The landing gear of a cargo drone plugs into sockets under its body, so that it comes off without tools. Design the plug, which stands on the gear's cross beam.

- Beam: flat top, 2.5 mm wall, 45 mm wide. One M8 screw comes up on the axis, and two 4 mm dowels stand 13 mm to either side, in a line across the beam.
- Socket: its lower face is 15.5 mm above the beam. The bore is 28 mm across and 22.5 mm deep, and the outside is 49 mm across.
- An M8 thumb screw crosses the socket 11 mm above that face, along the beam.
- Load: 3.5 kN pressing up in a landing. In flight the gear hangs on the thumb screw.
- It must go in by hand when dusty or wet.
- 400 a year.

Everything is round about one axis, so it is turned from 6061 bar.

A flange 45 across and 15.5 high fills the gap between beam and socket. Landing loads pass through its top face: 3.5 kN on about 780 mm² is under 5 MPa. The pin above only locates, so it can be loose. At 27.6 mm it has 0.2 of play a side, and its last 3 mm taper to find the bore.

The thumb screw passes through an 8.4 mm cross hole. The M8 thread from below is blind. Its drill point ends about 2.3 mm short of the cross hole, so the two never meet.

Two reamed holes in the base, 5.5 deep, take the dowels. They set the cross hole's direction and stop the spigot from turning on its single screw.

The model, in build123d:

```python
"""Leg spigot."""

from collections import namedtuple
from build123d import *

SIDES = (-1, 1)
NX = (-1, 0, 0)
PZ = (0, 0, 1)
PITCH = {3: 0.5, 4: 0.7, 5: 0.8, 6: 1, 8: 1.25}
CORE = {3: 2.5, 4: 3.3, 5: 4.2, 6: 5, 8: 6.8}
Bore = namedtuple("Bore", "at along d depth kind", defaults=("plain",))  # kind: plain, coned (plain and blind), pointed (reamed and blind), reamed, tapped or blind (tapped)
MID_Z = 516
PAD_Z = 102
DOWEL_SEAT = 3.98
DOWEL_L = 8
BAR_H = 20
TUBE_WALL = 2.5
PUCK_R = 24.5
PUCK_H, PIN_R, PIN_H, PIN_Z, PIN_PLAY = 32, 14, 22, 11, 0.2  # plug-in spigot, the height of its lock screw and its play a side
PUCK_DOWEL_Y = 13  # two dowels place and clock each socket and spigot
BEAM_S = 45
BEAM_Z = 324
BAR_Z = MID_Z - PAD_Z - BAR_H / 2
SPIGOT_H = BAR_Z - BAR_H / 2 - PUCK_H - BEAM_Z - BEAM_S / 2


def drill(bores):
    """Cuts the bores from the part that is being built; a blind thread runs on as its core hole."""
    tools = []
    for b in bores:
        plane = Plane(b.at, z_dir=b.along)
        tools.append(Solid.make_cylinder(b.d / 2, b.depth + 1, plane.offset(-1)))
        if b.kind == "blind":
            r, end = CORE[b.d] / 2, b.depth + 2 * PITCH[b.d]
            tools += [Solid.make_cylinder(r, end, plane), Solid.make_cone(r, 0, 0.6 * r, plane.offset(end))]
        if b.kind in ("coned", "pointed"):
            tools.append(Solid.make_cone(b.d / 2, 0, 0.3 * b.d, plane.offset(b.depth)))
    add(tools, mode=Mode.SUBTRACT)


def outline(points, plane=Plane.XY):
    with BuildSketch(plane) as sketch:
        Polygon(*points, align=None)
    return sketch.sketch


def turned(points):
    """A solid of revolution about z, from (radius, z) points."""
    with BuildPart() as part:
        revolve(outline(points, Plane.XZ), Axis.Z)
    return part.part


PUCK_DOWEL_DEPTH = DOWEL_L - TUBE_WALL
SPIGOT_DOWEL_HOLES = [Bore((0, s * PUCK_DOWEL_Y, 0), PZ, DOWEL_SEAT, PUCK_DOWEL_DEPTH, "pointed") for s in SIDES]
LEG_SPIGOT_OUTLINE = [(0, 0), (PUCK_R - 3, 0), (PUCK_R - 2, 1), (PUCK_R - 2, SPIGOT_H - 1), (PUCK_R - 3, SPIGOT_H), (PIN_R - PIN_PLAY, SPIGOT_H),
                      (PIN_R - PIN_PLAY, SPIGOT_H + PIN_H - 3), (PIN_R - 2, SPIGOT_H + PIN_H), (0, SPIGOT_H + PIN_H)]
LEG_SPIGOT_HOLES = [Bore((PIN_R, 0, SPIGOT_H + PIN_Z), NX, 8.4, 2 * PIN_R), Bore((0, 0, 0), PZ, 8, 15.5, "blind")]

with BuildPart() as spigot:
    add(turned(LEG_SPIGOT_OUTLINE))
    drill(LEG_SPIGOT_HOLES + SPIGOT_DOWEL_HOLES)

result = spigot.part
```
